- Two indicator windows on a grill's front, 200,000 pieces a year: each shows the light of a neon lamp and closes its opening.
- Datum: the middle of the opening on the wall's outer face.
- Opening: upright, 3 mm wide and 7.5 mm high with round ends, in a 2.2 mm wall. The part goes in from inside.
- Lamp: 4.5 mm across, 10 mm long, upright, its axis 6 mm behind the datum and its middle 3 mm below. Two leads leave at its foot. It has to be held.
- The neighbouring window is 12.5 mm to the side.
- Behind stands a frame at about 200 °C, 11.4 mm from the datum. It leans toward the window by 0.21 mm for each mm of height, and ends 8.5 mm below the datum.
- A finger may push on the window.

The window has to pass light and stand near a very hot wall. Opal polycarbonate, PC V0, bears about 120 °C for long, so the shape must keep it away from the frame. It is injection moulded, gated under the socket.

The front is a bar of 2.8 × 7.3 mm with rounded edges. It fills the opening with 0.1 mm round it and stands 0.5 mm proud.

Behind it a round socket, 6.8 mm across at its foot, takes the lamp in a 4.8 mm bore and leaves a gap for the leads. A full tube would bring plastic close to the frame at the top, where the frame leans in. I cut the back away at 22 degrees: the foot still reaches 1.4 mm past the lamp's axis and holds it, while the plastic keeps about 5 mm from the hot wall.

The open back leaves nothing to stop a push, so silicone holds lens and lamp in place.

The part in FreeCAD (millimetres):

```python
"""Lens."""

import FreeCAD as App
import Part
from FreeCAD import Vector
from math import radians, tan

DRAFT = 2
LENS_W = 3
LENS_H = 7.5
NEON_D, NEON_L, NEON_Z, SOCKET_Y = 4.5, 10, -3, 6  # the lamp stands low behind its window, where the frame's hot well falls away
SOCKET_D, SOCKET_T, SOCKET_WRAP, SOCKET_LEAN, LEADS_W = 6.8, 1.2, 1.4, 22, 3.5  # its foot reaches SOCKET_WRAP past the lamp's axis
SOCKET_Z = NEON_Z - NEON_L / 2


def slope(angle):
    return tan(radians(angle))


def peg(d, z0, z1, draft=DRAFT):
    """A boss or core pin on the lamp's axis, d across at its tip z1."""
    root = d / 2 + abs(z1 - z0) * slope(draft)
    return Part.makeCone(root, d / 2, abs(z1 - z0), Vector(0, SOCKET_Y, z0), Vector(0, 0, z1 - z0))


def leads_outline(z, inset):
    """The rounded outline of the leads' opening at height z, drawn in by inset."""
    r = 1.5
    x, y = LEADS_W / 2 - r, 1.5 * LEADS_W / 2 - r
    y0 = SOCKET_Y + LEADS_W / 4
    centres = [(x, y0 + y), (-x, y0 + y), (-x, y0 - y), (x, y0 - y)]
    arcs = [
        Part.makeCircle(r - inset, Vector(cx, cy, z), Vector(0, 0, 1), 90 * i, 90 * (i + 1))
        for i, (cx, cy) in enumerate(centres)
    ]
    edges = []
    for i, arc in enumerate(arcs):
        following = arcs[(i + 1) % 4]
        edges += [arc, Part.makeLine(arc.Vertexes[-1].Point, following.Vertexes[0].Point)]
    return Part.Wire(edges)


def lamp_socket():
    """The lamp's room. Its back is cut away at a slant, so that the lens keeps clear of the frame's hot well."""
    floor = SOCKET_Z - SOCKET_T
    back = [(SOCKET_Y + SOCKET_WRAP - (z - SOCKET_Z) * slope(SOCKET_LEAN), z) for z in (LENS_H, floor)]
    leads = Part.makeLoft(  # for the leads
        [leads_outline(SOCKET_Z, 0), leads_outline(floor, SOCKET_T * slope(DRAFT))], True, True
    )
    outline = [*back, (2 * SOCKET_Y, floor), (2 * SOCKET_Y, LENS_H), back[0]]
    room = Part.Face(Part.makePolygon([Vector(-SOCKET_D, y, z) for y, z in outline]))
    room = room.extrude(Vector(2 * SOCKET_D, 0, 0))
    return room.multiFuse([peg(NEON_D + 0.3, LENS_H, SOCKET_Z, 0.7), leads])


front = -0.5
r = (LENS_W - 0.2) / 2
top = (LENS_H - 0.2) / 2
z = top - r
slot = Part.Wire([
    Part.makeLine(Vector(r, front, -z), Vector(r, front, z)),
    Part.Arc(Vector(r, front, z), Vector(0, front, top), Vector(-r, front, z)).toShape(),
    Part.makeLine(Vector(-r, front, z), Vector(-r, front, -z)),
    Part.Arc(Vector(-r, front, -z), Vector(0, front, -top), Vector(r, front, -z)).toShape(),
])
lens = Part.Face(slot).extrude(Vector(0, SOCKET_Y, 0))
lens = lens.makeFillet(1, [e for e in lens.Edges if e.CenterOfMass.y < front + 0.01])
lens = lens.fuse(peg(SOCKET_D, 0, SOCKET_Z - SOCKET_T))  # the lamp's socket
lens = lens.cut(lamp_socket()).removeSplitter()

result = lens
Part.show(result)
```
